On the left of a handheld laser welding head, wires run from the motor across the head block and down the grip. This cover closes over them and anchors the cables.

The datum is the mirror's centre, where barrel and grip axes cross at 60°; sizes are in mm. The body's side is flat, with M2 threads at (back, up) (−5, −5.5) and (29.7, 6.6), and along the grip at (down, back) (14.5, 2), (38, −11), (57, 2), (76.5, −11) and (89, 2).

The body's duct is 2.5 deep and carries a 4.4 bundle. It reaches 12 forward of the grip axis, but only 8.3 at the two forward screws. A plug pair lies between those. The duct's back edge runs 0.5 forward of the grip axis; on the head block the duct spans from 7.5 below the barrel axis to 3.6 above it. The motor's cap starts 32.5 back, and from there the wires enter the duct by a groove 7 deep in the body.

From 82 to 91.5 down, a 6.6 thick cable sleeve lies in a bed 3.5 deep. Its width drops from 11.5 to 10.5 at 87. Cable pulls must not reach the crimps.

Gloved hands close over the cover: grip and cover together may measure 50 across, and the grip takes 33. Quantity: 1,500 a year.

The cover has two jobs: room for the wires and a firm hold on the cable sleeve. I mill it from 6061-T6, 3.5 mm thick, and anodise it. Grip and cover then measure 36.5 mm across, well inside 50.

A channel 2.6 mm deep leaves a 0.9 mm skin. With the body's 2.5 mm it makes 5.1 mm of height for the 4.4 mm bundle, so the cover does not pinch it.

At the mouth, 2.6 + 3.5 = 6.1 mm is left for a sleeve of 6.6 mm, which is squeezed by 0.5 mm. The channel also narrows by 1 mm at the sleeve's shoulder, so a pull on the cables ends there and not at a crimp.

Beside the two forward screws the channel draws in, leaving 1.6 mm of metal between it and each hole. Between them it widens again for the plug pair. All seven screws are countersunk and the outer edge has a 0.8 mm chamfer, so that nothing catches a glove. The end at 91.5 down goes without it: there the chamfer would cut into the 0.9 mm skin and leave an edge only 0.1 mm thick, which can cut the cable sleeve or a glove. The skin's two corners at that end are only broken by 0.2 mm, which leaves 0.5 mm.

The part in CadQuery (millimetres):

```python
"""Side cover. x runs back and z up from the mirror's centre; y = 0 is the body's flat side, and the cover's outside faces -y."""

from math import cos, radians, sin
import cadquery as cq

CAP_X = 32.5
GRIP_ANGLE = 60
GRIP_U = 34
DUCT_FRONT = -12
DUCT_NARROW = -8.3
DUCT_TOP = 3.6
DUCT_BOTTOM = -7.5
COVER_T, COVER_HOLLOW, COVER_EDGE, COVER_END = 3.5, 2.6, 0.8, 91.5
CABLE_FRONT = -11
CABLE_BACK = -0.5
WAIST_U = 87
COVER_FRONT, COVER_BACK = -13.8, 5
END_BEVEL, MOUTH_BREAK = 1, 0.2


def side_view(x, z, radius=0):
    """A corner given in the slanted frame, as seen from the side."""
    c, s = cos(radians(GRIP_ANGLE)), sin(radians(GRIP_ANGLE))
    return x * c + z * s, z * c - x * s, radius


def sketch_of(corners):
    """A polygon of (a, b, radius) corners."""
    points = [c[:2] for c in corners]
    sketch = cq.Sketch().polygon([*points, points[0]])
    for a, b, radius in corners:
        if radius:
            sketch = sketch.vertices(cq.selectors.NearestToPointSelector((a, b, 0))).fillet(radius).reset()
    return sketch


def v_at_z(v, z, radius=0):
    """The corner where a line along the grip crosses the level z."""
    return (v - z * cos(radians(GRIP_ANGLE))) / sin(radians(GRIP_ANGLE)), z, radius


COVER_AT_HEAD = [(29.7, 6.6), (-5, -5.5), side_view(14.5, 2)[:2]]
COVER_AT_GRIP, COVER_AT_BORE = [(38, -11), (76.5, -11)], [(57, 2), (89, 2)]
DUCT_NOSE = [(-11.4, DUCT_TOP, 1.6), (-11.4, -2.5, 1.6), (-1.8, -2.5, 1.5), side_view(6.5, -3.5, 1.5), side_view(10, DUCT_FRONT, 1.6)]
DUCT_KNEE = v_at_z(CABLE_BACK, DUCT_BOTTOM, 3)
DUCT_SIDE = [(GRIP_U + 2, DUCT_NARROW, 2), (40, DUCT_NARROW, 2), (44, DUCT_FRONT, 2), (70, DUCT_FRONT, 2), (74, DUCT_NARROW, 2), (79, DUCT_NARROW, 1), (80, DUCT_FRONT, 1.6)]
# The end has bevels at its corners, as the chamfer would run on round a radius and across the mouth
COVER_SIDE = [
    (-13, 9.6, 7), (-13, -5.1, 3), side_view(COVER_END - END_BEVEL, COVER_FRONT), side_view(COVER_END, COVER_FRONT + END_BEVEL),
    side_view(COVER_END, COVER_BACK - END_BEVEL), side_view(COVER_END - END_BEVEL, COVER_BACK),
    v_at_z(COVER_BACK, -13.4, 1.6), (CAP_X, -13.4, 1), (CAP_X, 9.6, 1)]
COVER_CHANNEL = [*DUCT_NOSE, *[side_view(*corner) for corner in (
    (GRIP_U - 2, DUCT_FRONT, 1.6), *DUCT_SIDE, (WAIST_U - 2, DUCT_FRONT, 1.6), (WAIST_U, CABLE_FRONT, 1), (COVER_END + 3, CABLE_FRONT, 1.6),
    (COVER_END + 3, CABLE_BACK, 1.6))], DUCT_KNEE, (CAP_X - 2, DUCT_BOTTOM, 1.6), (CAP_X - 2, DUCT_TOP, 1.6)]
COVER_AT = COVER_AT_HEAD + [side_view(u, v)[:2] for u, v in COVER_AT_GRIP + COVER_AT_BORE]

channel = cq.Workplane("XZ").placeSketch(sketch_of(COVER_CHANNEL)).extrude(COVER_HOLLOW)

# the outer edge over the mouth, which gets no chamfer
end_x, end_z, _ = side_view(COVER_END, (COVER_FRONT + COVER_BACK) / 2)
end_edge = cq.selectors.NearestToPointSelector((end_x, -COVER_T, end_z))

cover = (
    cq.Workplane("XZ")
    .placeSketch(sketch_of(COVER_SIDE))
    .extrude(COVER_T)
    .faces("<Y")
    .edges(-end_edge)
    .chamfer(COVER_EDGE)
    .cut(channel)
)

# the skin's two corners at the mouth, each broken by a square bar laid along it
across_x, across_z, _ = side_view(0, 1)
for y, front, back in ((-COVER_HOLLOW, CABLE_FRONT, CABLE_BACK), (-COVER_T, COVER_FRONT, COVER_BACK)):
    x, z, _ = side_view(COVER_END, front)
    corner = cq.Plane((x, y, z), (0, 1, 0), (across_x, 0, across_z))
    cover = cover.cut(cq.Workplane(corner).polygon(4, 2 * MOUTH_BREAK).extrude(back - front))

# cover screws
result = (
    cover.copyWorkplane(cq.Workplane("XZ", origin=(0, -COVER_T, 0)))
    .pushPoints(COVER_AT)
    .cskHole(2.2, 2.2 + 2.3, 90)
)
```
